This part lines up two vacuum flanges, sets the distance between them and carries the O-ring that seals them. Heights are from the joint's mid-plane, diameters about the pipe axis.

- Flange faces close to ±1.95 mm, giving a 3.9 ±0.1 mm gap. The clamp is tightened by hand without torque control.
- Each flange has a recess 41.2 mm in diameter, with its floor at ±4.45 mm. The two flanges must line up within 0.4 mm.
- The 40 mm nominal pipe bore stays clear.
- The O-ring is FKM, 41.4 ±0.4 mm free bore, 5.33 ±0.13 mm cord, centred on the mid-plane. It must stay on during handling, come off by hand and touch both flanges before the gap closes.
- Air at 0.1 MPa presses the O-ring inward, about 21 N across a diameter.
- High vacuum inside; bakes at 150 °C; reused many times.
- 30,000 a year, at low cost.

The bore and recess leave little choice for the lips: 40 mm inside and 41 mm outside, so a 0.5 mm wall. At 2.05 mm high they clear the recess floors by 0.45 mm, and a 0.4 mm cone leads each one in.

Between them a 3.9 mm web stops the flanges. Its edge is hollowed to a 42 mm root, which stretches the O-ring 1.4% and still grips the largest one, at 41.8 mm. The 2.65 mm hollow radius fits the stretched cord and leaves little room for trapped gas. The web's 43.3 mm diameter gives rims 0.65 mm high that keep the O-ring from rolling off. At 43.7 mm they would become knife edges.

I turn it from 304 tube, which wastes far less than bar. Lips, stop faces and seat are cut in one chucking so that they run true. The steel stays bare, as a coating could shed or outgas. Air load gives under 2 MPa in its 6.9 mm² section.

The part in build123d (millimetres):

```python
"""Centering ring."""

from build123d import *

BORE_D = 40
HEIGHT = 8
LIP_D = 41  # ISO 2861 KF40: enters the flange's recess, 41.2 x 2.5 deep
LEAD_IN_L, LEAD_IN_W = 0.4, 0.15  # a cone of about 20 degrees leads each lip into its recess
WEB_T = 3.9  # ISO 2861: the metal stop between the flange faces
WEB_D = 43.3
SEAT_D = 42
SEAT_R = 2.65  # hollow that backs the cord against the atmosphere
ROOT_R = 0.1
EDGE_BREAK = 0.1

with BuildPart() as ring:
    # T section: a sleeve whose ends are the lips, and the web round its middle
    with BuildSketch(Plane.XZ) as section:
        with Locations((BORE_D / 2, 0)):
            Rectangle((LIP_D - BORE_D) / 2, HEIGHT, align=(Align.MIN, Align.CENTER))
            Rectangle((WEB_D - BORE_D) / 2, WEB_T, align=(Align.MIN, Align.CENTER))
        fillet(section.vertices().group_by(Axis.X)[1].sort_by(Axis.Y)[1:3], ROOT_R)
        bore_ends, *_, web_rims = section.vertices().group_by(Axis.X)
        chamfer(bore_ends + web_rims, EDGE_BREAK)
        # Seat of the O-ring
        with Locations((SEAT_D / 2 + SEAT_R, 0)):
            Circle(SEAT_R, mode=Mode.SUBTRACT)
    revolve(axis=Axis.Z)
    # Lead-in of each lip
    for side in (0, -1):
        end = ring.faces().filter_by(Plane.XY).sort_by(Axis.Z)[side]
        chamfer(end.outer_wire().edges(), LEAD_IN_W, LEAD_IN_L, reference=end)

result = ring.part
```
